A robot's fold-out intake swings between two truss plates and stops against a steel pin in each. The pin sticks out sideways, so a second plate inboard of each truss must prop it. Design that plate. Positions are outward and up from the pivot.

- A shaft with 16.5 mm spacers turns at (0, 0).
- The 10 mm pin is at (−8.5, −29.8). It starts at the truss's inner face and is 18 mm long.
- The intake's stop disc, 38 mm in radius, strikes the pin's last 5.4 mm. The disc's near face is 12.6 mm from the truss.
- The truss offers 5.2 mm holes at (19, −62), (−25, −138) and (−90, −84).
- A mounting block lies 148 mm below the pivot.
- The intake's drive can press on the pin with 1,850 N.
- Keep it light; two are needed a year.

Held by the truss alone, the pin would be a cantilever loaded about 15 mm out. The plate therefore sits as close to the stop disc as it can, 9 mm off the truss on sleeves, which leaves 0.6 mm to the disc.

It is laser cut from 3 mm 6061. With the load inboard of both plates, this one carries about 1,850 × 16.8 / 12 = 2,590 N. On a 10 mm pin that is 86 MPa of bearing pressure, which 6061-T6 stands. The pin's hole is 10.2 mm, in a 20 mm pad.

The outline is a triangle from the pivot down to two lower corners, so that it takes in all three fixing points and stays 1 mm above the mounting block. Four triangular windows leave 7 mm ribs between them and save weight. A 19 mm hole clears the shaft's spacers. The plate is flat, so one drawing serves both sides.

The part in build123d (millimetres):

```python
"""Truss doubler."""

import math
from build123d import *

def polar(radius, angle, centre=(0, 0)):
    return centre[0] + radius * math.cos(math.radians(angle)), centre[1] + radius * math.sin(math.radians(angle))


def heading(a, b):
    return math.degrees(math.atan2(b[1] - a[1], b[0] - a[0]))


BOLT_HOLE = 5.2
SLEEVE_HOLE = 10.2
GUSSET = 3
RIB = 6  # default web between two pockets; this plate's are 7
CORNER = 3  # pocket corners
BEARING_D = 24  # the pad round the shaft's hole is 8 mm wider; this plate holds no bearing
STOP_PIN = (31, -106)
TRUSS_NODES = dict(apex=(0, 0), front=(19, -62), toe=(33, -141), mid=(-25, -138), rear=(-90, -84), knee=(-143, -141), heel=(-100, -216), tail=(-212, -216))
TRUSS_CELLS = ["apex front mid", "front toe mid", "apex mid rear", "rear mid knee", "knee mid heel", "knee heel tail"]
TRUSS_POSTS = [TRUSS_NODES[n] for n in ("front", "mid", "rear")]


def joined(arcs):
    """A face from corner arcs (start, middle, end) and the straight lines between them."""
    edges = []
    for (a, m, b), (following, _, _) in zip(arcs, arcs[1:] + arcs[:1]):
        if math.dist(a, b) > 1e-6:
            edges.append(Edge.make_three_point_arc(a, m, b))
        if math.dist(b, following) > 1e-6:
            edges.append(Edge.make_line(b, following))
    face = Face(Wire(edges))
    return face if face.normal_at().Z > 0 else -face


def rounded(points, radius=CORNER):
    """A polygon with rounded corners; a point may bring its own radius."""
    arcs = []
    for before, p, after in zip(points[-1:] + points[:-1], points, points[1:] + points[:1]):
        r, a, b = p[2] if len(p) > 2 else radius, heading(p, before), heading(p, after)
        half = ((b - a + 180) % 360 - 180) / 2
        leg, deep = r / abs(math.tan(math.radians(half))), r / abs(math.sin(math.radians(half))) - r
        arcs.append((polar(leg, a, p), polar(deep, a + half, p), polar(leg, b, p)))
    return joined(arcs)


def wraps(circles):
    """Where a band meets and leaves each circle (x, y, r), anticlockwise; a negative r is a hollow in the outline."""
    normals = [heading(a, b) - math.degrees(math.acos((a[2] - b[2]) / math.dist(a[:2], b[:2]))) for a, b in zip(circles, circles[1:] + circles[:1])]
    return [(a, a + (b - a) % 360 if c[2] > 0 else a - (a - b) % 360) for c, a, b in zip(circles, normals[-1:] + normals[:-1], normals)]


def around(*circles):
    """The face inside a band round circles (centre, r)."""
    circles = [(*centre, r) for centre, r in circles]
    return joined([tuple(polar(c[2], t, c) for t in (a, (a + b) / 2, b)) for c, (a, b) in zip(circles, wraps(circles))])


def window(points, rib=RIB, radius=CORNER):
    """The pocket that leaves half a rib along each side of a convex cell."""
    inset = []
    for before, p, after in zip(points[-1:] + points[:-1], points, points[1:] + points[:1]):
        a = heading(p, before)
        half = ((heading(p, after) - a + 180) % 360 - 180) / 2
        inset.append(polar(rib / 2 / abs(math.sin(math.radians(half))), a + half, p))
    return rounded(inset, radius)


def disc(diameter, at=(0, 0)):
    return Face(Wire.make_circle(diameter / 2, Plane((*at, 0))))


def boss(faces, start, end, plane=Plane.XY, mode=Mode.ADD):
    """Extrudes flat faces between two levels over a plane."""
    faces = faces if isinstance(faces, list) else [faces]
    extrude([f.moved(plane.offset(start).location) for f in faces], amount=end - start, dir=plane.z_dir, mode=mode)


def pocket(faces, start=-100, end=100, plane=Plane.XY):
    boss(faces, start, end, plane, Mode.SUBTRACT)


def drill(points, diameter, start=-100, end=100, plane=Plane.XY):
    pocket([disc(diameter, p) for p in points], start, end, plane)


STOP_PIN_AT = polar(*STOP_PIN)


def truss_pockets(count):
    pocket([window([TRUSS_NODES[n] for n in cell.split()], 7) for cell in TRUSS_CELLS[:count]])
    boss([disc(BEARING_D + 8), disc(20, STOP_PIN_AT)] + [disc(15, p) for p in TRUSS_POSTS], 0, GUSSET)
    drill(TRUSS_POSTS, BOLT_HOLE)


with BuildPart() as doubler:
    boss(around(((0, 0), 17), (TRUSS_NODES["knee"], 6), (TRUSS_NODES["toe"], 6)), 0, GUSSET)
    truss_pockets(4)
    drill([(0, 0)], 19)
    drill([STOP_PIN_AT], SLEEVE_HOLE)

result = doubler.part
```
